This is the middle of a levelling rod, which keeps a robot's tool face level. It joins two steel forks whose pins are 1000 mm apart. Each fork has a round socket of 50.4 mm, 14 mm deep, with its floor 78 mm from its pin, and a flat face round the socket for a weld. The rod carries up to 41 kN along its axis, mostly as a pull, and the force changes with every layer set, some half a million times a year. The pin holes are bored after the rod is joined up. With two rods to a robot, 200 are needed yearly.

Between the socket floors there are 1000 - 2 × 78 = 844 mm, and a 50 mm tube slides into the sockets. What is left to choose is the wall.

Buckling doesn't decide it. With a wall of 6 mm, the tube would carry π² × 210,000 × 204,000 / 1000² = 420 kN over the pins' distance, ten times the load. The weld decides: a fillet weld at a tube's end tires at a fraction of the steel's strength, and here the force changes all the time. A wall of 6 mm gives 829 mm² and 49 MPa at the highest force; 4 mm would give 71. Even 6 mm doesn't last for ever: such a weld bears a change of about 40 MPa two million times. If all 41 kN came and went with every layer, it would bear 2,000,000 × (40 / 49)³ = 1.1 million layers at best, some two years' work. So both welds must be checked for cracks every half year, and a cracked rod replaced at once.

S355 tube welds well and is a stock size. It is sawn square and needs no machining, because the forks are bored to length afterwards.

CAD program (CadQuery, mm):

```python
"""Rod tube."""

import cadquery as cq

ARM = 1000  # between the forks' pins
CLEVIS_L = 92
CLEVIS_SOCKET = 14
TUBE_D, TUBE_WALL = 50, 6

TUBE_L = ARM - 2 * (CLEVIS_L - CLEVIS_SOCKET)

result = (
    cq.Workplane("XY")
    .circle(TUBE_D / 2)
    .circle(TUBE_D / 2 - TUBE_WALL)
    .extrude(TUBE_L)
)
```
